We need the rubber sole for a ladder's foot, 12,000 a year. It joins permanently to a polypropylene plug. All heights are from the stile's cut end, just above the plug's collar.

The collar is 26.5 x 74.5 mm at the top, narrows by 1.5° a side, and its underside is 6 mm down. Its front and back edges each have a notch 10 mm wide, 2 mm deep and 2 mm high. Three keels hang below it, 2.4 mm thick, 7 mm apart and 64 mm long, ending on an arc of 63.5 mm radius centred 41 mm above the cut end. A small pocket under the plug's screw boss is open from below. Two 4.5 mm drains, 22 mm either side of centre, must stay open.

The ladder leans at 65 to 75°, either way round, on wet or dry ground. One foot may carry 1,500 N. Allow at least 3 mm of rubber under the keels.

The foot must grip at any lean from 15 to 25° off upright, to either side. A flat sole would stand on an edge, so this one is an arc of 68 mm radius, concentric with the keels' ends. That leaves 4.5 mm of rubber under them. The contact moves between 18 and 29 mm from the middle and stays on the arc.

Ten grooves 0.9 mm deep run across the sole at 5.8° steps, and still leave 3.6 mm there. They reach 26° each way, so they cover the whole range of lean.

TPE is moulded directly over the plug, which saves a separate joining step. It flows between the keels, up into the boss's pocket and into the collar's notches, where its tongues key it against shifting. The sides carry on the collar's 1.5° draft, the lower edge is rounded by 1 mm, and the two drains run straight through.

CAD program (CadQuery, mm):

```python
"""Foot sole."""

import cadquery as cq

STILE_W, STILE_D, STILE_R = 25, 73, 2.5
STILE_EDGE = 1.75  # reinforced narrow walls
COLLAR_PROUD, COLLAR_DRAFT = 0.75, 1.5
FLOOR_R, DRAFT = 0.5, 0.75
COLLAR_H = 6
FOOT_SCREW_Z, BOSS_W, BOSS_L, BOSS_WALL = 8, 8.5, 9, 2  # one screw draws the shank against the stile's back wall
DRAIN_D, DRAIN_SPAN = 4.5, 44  # through plug and sole
KEELS, KEEL_W, KEEL_PITCH, SOLE_WALL = 3, 2.4, 7, 4.5  # keels carry the sole
KEY_W, KEY_H, KEY_DEEP, KEY_SLOPE = 10, 2, 2, 20  # the sole's tongues in the collar
FOOT_H, SOLE_R, SOLE_EDGE = 27, 68, 1
TREADS, TREAD_STEP, TREAD_R, TREAD_DEPTH = 10, 5.8, 2, 0.9  # grooves across the sole; the step is an angle


def stile_outline(grow=0):
    return (
        cq.Sketch()
        .rect(STILE_W + 2 * grow, STILE_D + 2 * grow)
        .vertices()
        .fillet(STILE_R + grow)
    )


def boss_pocket():
    """Cores the boss from below; the sole fills it."""
    outline = (
        cq.Sketch()
        .rect(BOSS_W - 2 * BOSS_WALL, BOSS_L - 2 * BOSS_WALL)
        .vertices()
        .fillet(FLOOR_R)
    )
    return (
        cq.Workplane("XY", origin=(0, STILE_D / 2 - STILE_EDGE - BOSS_L / 2, FOOT_SCREW_Z - BOSS_W / 2))
        .placeSketch(outline)
        .extrude(-FOOT_H, taper=-DRAFT)
    )


def foot_drains():
    return (
        cq.Workplane("XY", origin=(0, 0, -FOOT_H))
        .rarray(1, DRAIN_SPAN, 1, 2)
        .circle(DRAIN_D / 2)
        .extrude(FOOT_H, taper=DRAFT)
    )


def sole_arch(inset=0):
    return (
        cq.Workplane("YZ", origin=(0, 0, SOLE_R - FOOT_H))
        .circle(SOLE_R - inset)
        .extrude(STILE_W, both=True)
    )


def foot_keels():
    return (
        cq.Workplane("XY", origin=(0, 0, -COLLAR_H))
        .rarray(KEEL_PITCH, 1, KEELS, 1)
        .rect(KEEL_W, STILE_D - 2 * SOLE_WALL)
        .extrude(COLLAR_H - FOOT_H, taper=DRAFT)
        .intersect(sole_arch(SOLE_WALL))
    )


def collar_space():
    """The room above the sole, less the sole's tongues."""
    keys = (
        cq.Workplane("XY", origin=(0, 0, -COLLAR_H))
        .rarray(1, STILE_D + 2 * COLLAR_PROUD, 1, 2)
        .rect(KEY_W, 2 * KEY_DEEP)
        .extrude(2 * KEY_H, taper=KEY_SLOPE)
    )
    return (
        cq.Workplane("XY", origin=(0, 0, -COLLAR_H))
        .rect(2 * STILE_W, 2 * STILE_D)
        .extrude(COLLAR_H)
        .cut(keys)
    )


# The tongues end at the underside of this block
top = (
    cq.Workplane("XY", origin=(0, 0, KEY_H - COLLAR_H))
    .rect(2 * STILE_W, 2 * STILE_D)
    .extrude(2 * COLLAR_H)
)
sole = (
    cq.Workplane("XY")
    .placeSketch(stile_outline(COLLAR_PROUD))
    .extrude(-FOOT_H - 1, taper=COLLAR_DRAFT)
    .cut(top)
    .intersect(sole_arch())
    .faces("<Z")
    .edges()
    .fillet(SOLE_EDGE)
)

treads = (
    cq.Workplane("YZ", origin=(0, 0, SOLE_R - FOOT_H))
    .polarArray(
        SOLE_R + TREAD_R - TREAD_DEPTH,
        270 - (TREADS - 1) * TREAD_STEP / 2,
        (TREADS - 1) * TREAD_STEP,
        TREADS,
    )
    .circle(TREAD_R)
    .extrude(STILE_W, both=True)
)

# The pocket's filling ends within the sole's wall
filling = boss_pocket().intersect(sole_arch(SOLE_WALL / 2))

result = (
    sole.cut(treads)
    .cut(collar_space())
    .cut(foot_keels())
    .union(filling)
    .cut(foot_drains())
)
```
